The tilt bracket of a glass lifter has two side plates. This one, 150 a year, also holds the tilt lock.

Datum: tilt pin axis, x away from the hub disc, y up.
- The tilt pin is 30 mm; a second plate carries its other end, in line.
- The disc's face is at x = −27. The disc is 20 mm thick, with slots for 12 mm plate at y = −50 to −25 and 30 to 55, and is welded from both sides.
- A stop bar is welded to the inside at y = 61 to 73, from the disc to x = 3.
- A keeper for the pin takes two M6 screws at (±14, 22).
- A pawl pivots at (32.5, 110) on the part that does not tilt. Its tooth, 14 mm wide and 10 mm deep, sits 88 mm from that pivot, 15.5° from straight down, away from the disc. It must lock at 0° and at 90°, where the bracket has turned counter-clockwise and the disc lies below the pin.

Under the pane's weight the tooth pushes down on the plate with 20 kN, and twice that in proof loading. It must not be forced out.

The lock's notches decide the material. The load comes on the lower flank, of which about 8 mm bears on the 12 mm plate: 20,000/96 = 210 MPa, and 420 MPa in proof loading. The upper flank has just under 6 mm, and would see 290 and 580 MPa if the same load ever came the other way. S355 would be crushed, so the cheek is laser-cut from 450 HB wear steel.

The rim is an arc of 62 mm about the tilt pin, with two notches 90° apart. Their flanks are arcs about the pawl's pivot, so the force points at that pivot and has no part that lifts the tooth. They are 0.4 mm clear on each side, which lets the tooth drop in.

Behind the rim the plate runs along the disc from y = −57 to 73, far enough to back the stop bar. Two tenons, 16 mm long, end 4 mm short of the disc's back and leave room for the rear weld. The 30 mm bore is finished after welding, in one set-up with the other plate. The keeper's holes are tapped M6.

The model, in FreeCAD:

```python
"""Quadrant cheek."""

import math

import FreeCAD as App
import Part
from FreeCAD import Vector

DISC_T = 20
TILT_RISE = 27
TILT_PIN = 30
CHEEK_T = 12
CHEEK_LOW = -57
CHEEK_TOP = 73
QUADRANT_R = 62
TENON_L = DISC_T - 4
CHEEK_TENONS = ((-50, -25), (30, 55))
KEEPER = (46, 22)
KEEPER_BITE = 4
KEEPER_SCREWS = 28
KEEPER_V = TILT_PIN / 2 - KEEPER_BITE + KEEPER[1] / 2
MAST = 55
MAST_BACK = 5
MAST_U = MAST_BACK + MAST / 2
PAWL_V = 110
PAWL_LEAN = 15.5
PAWL_REACH = 88
TOOTH_W = 14
TOOTH_H = 10
TOOTH_R = 3
NOTCH_PLAY = 0.4
PAWL_BACK = 24

Z = Vector(0, 0, 1)


def prism(points):
    wire = Part.makePolygon([Vector(x, y, 0) for x, y in points + points[:1]])
    return Part.Face(wire).extrude(Vector(0, 0, CHEEK_T))


def tenons(places):
    """Under a plate that stands on the disc, in the side view."""
    root = -TILT_RISE
    tip = root - TENON_L
    return [
        prism([(root, start), (root, stop), (tip + 1, stop),
               (tip, stop - 1), (tip, start + 1), (tip + 1, start)])
        for start, stop in places
    ]


def tooth(play=0):
    """The pawl's tooth about the pawl's pivot. Its flanks are arcs about that pivot, so the load cannot lift it."""
    s = Part.makeCylinder(PAWL_REACH + TOOTH_W / 2 + play, CHEEK_T)
    s = s.cut(Part.makeCylinder(PAWL_REACH - TOOTH_W / 2 - play, CHEEK_T))
    s = s.common(Part.makeBox(TOOTH_H + PAWL_BACK, 2 * PAWL_REACH, CHEEK_T,
                              Vector(-TOOTH_H, -2 * PAWL_REACH, 0)))
    s = s.Solids[0]
    corners = [e for e in s.Edges
               if abs(e.CenterOfMass.x + TOOTH_H) < 0.01
               and abs(e.CenterOfMass.z - CHEEK_T / 2) < 0.01]
    s = s.makeFillet(TOOTH_R, corners)
    return s.rotated(Vector(0, 0, 0), Z, PAWL_LEAN)


shoulder = math.radians(55)
p = Part.makeCylinder(QUADRANT_R, CHEEK_T)
p = p.fuse(prism([
    (-TILT_RISE, CHEEK_LOW), (0, -QUADRANT_R), (0, 0),
    ((QUADRANT_R - 1) * math.cos(shoulder), (QUADRANT_R - 1) * math.sin(shoulder)),
    (MAST_BACK + 6, CHEEK_TOP), (-TILT_RISE, CHEEK_TOP),
]))
p = p.cut(Part.makeBox(QUADRANT_R, 4 * QUADRANT_R, CHEEK_T + 2,
                       Vector(-TILT_RISE - QUADRANT_R, -2 * QUADRANT_R, -1)))
p = p.multiFuse(tenons(CHEEK_TENONS)).removeSplitter()

for tilt in (0, 90):
    notch = tooth(NOTCH_PLAY).translated(Vector(MAST_U, PAWL_V, 0))
    p = p.cut(notch.rotated(Vector(0, 0, 0), Z, -tilt))

p = p.cut(Part.makeCylinder(TILT_PIN / 2, CHEEK_T))
for x in (-KEEPER_SCREWS / 2, KEEPER_SCREWS / 2):
    p = p.cut(Part.makeCylinder(6 / 2, CHEEK_T, Vector(x, KEEPER_V, 0)))

result = p
Part.show(result)
```
